- Catch wheel of a motor brake: a spring-driven pin drops in and stops it.
- Runs on a 24.94 mm shaft, between two bronze washers of 34 mm diameter whose faces stand 2.8 mm apart. A spring presses them together with up to 760 N. The wheel must slip on them in a violent stop, with friction between 0.15 and 0.35.
- Pin: 4 mm across, moving radially at the wheel's mid thickness. Its tip is 20.5 mm from the shaft's axis when drawn back and 17.5 mm when in.
- At 3,030 rev/min the pin needs 3 ms to enter. From rest, the shaft may turn 100° at most before it is caught.
- The load must not push the pin out.
- 150 a year.

The two limits fix the number of arms. Three would let the shaft turn 120°. Five would leave 2.4 ms for the pin. Four give 90° and 3.4 ms, with tips about 5.6 mm wide once their corners are rounded.

The arms sweep a radius of about 20.1 mm, 0.4 mm clear of the pin when it is drawn back. The hub stops at 17, 0.5 mm clear of it when it is in. Their flanks are undercut by 20°, so they meet the pin's side and cannot wedge it out.

At friction 0.35 the washers pass 2 x 0.35 x 760 x 0.01475 = 7.8 N·m before slipping, about 400 N on one arm. That bends its 3.8 mm root to about 160 MPa, which is mild for 450 HB wear steel. The hardness is there for the pin's blows and the rubbing faces. The outline is laser cut from plate; bore and faces are then ground, because they run on the shaft and the washers.

CAD program (build123d, mm):

```python
"""Arm brake star."""

from dataclasses import dataclass
from build123d import *

STAR_THICK = 2.8
STAR_ARMS = 4
STAR_TIP = 6
STAR_UNDERCUT = 20
PIN_STROKE = 3
BRAKE_ANGLE = 240


@dataclass(frozen=True)
class Rear:
    """What sits behind the motor: shaft end, brake, encoders and board."""
    name: str
    bearing: tuple  # bore, outside; sealed on both sides, so the front one keeps the grease from the gap round the axle
    axle: tuple  # bore, outside
    shaft_bore: float
    star: float  # radius over the arms
    posts: float  # radius of the board's screws
    sink: float  # radius of the heat sink plate
    board: float  # radius
    notch: float  # radius at which wires pass the board
    plugs: float  # radius of the plugs
    spring: tuple  # the brake's disc spring: outside, fitted height
    circlip: tuple  # DIN 471: groove, width, lugs, gap
    bridge: float  # radius of the power transistors
    pad: tuple  # their thermal pad

    tail = property(lambda r: r.bearing[0])  # shaft diameter under star and encoder ring
    journal = property(lambda r: r.axle[1] - 1)  # both ends of the axle
    ring_seat = property(lambda r: r.journal - 1)
    motor_track = property(lambda r: r.star - 1.5)
    small_plugs = property(lambda r: r.board - 8)
    land = property(lambda r: r.tail + 5)  # shaft diameter under the seal's lip
    output_track = property(lambda r: r.journal / 2 + 5)


ARM_REAR = Rear("Arm", (25, 37), (13, 18), 19.5, 20, 31, 38, 45, 40, 33, (34, 0.9), (23.9, 3, 4.4, 4.2), 24, (9, 40))
rear = ARM_REAR

length = PIN_STROKE + 1
with BuildPart() as star:
    with BuildSketch() as blank:
        Circle(rear.star - PIN_STROKE)
        with PolarLocations(rear.star - length / 2, STAR_ARMS, start_angle=BRAKE_ANGLE + 180 / STAR_ARMS):
            Trapezoid(STAR_TIP, length, 90 - STAR_UNDERCUT, rotation=90)
        fillet(blank.vertices(), 0.5)
        Circle(rear.tail / 2, mode=Mode.SUBTRACT)
    extrude(amount=STAR_THICK)

result = star.part
```
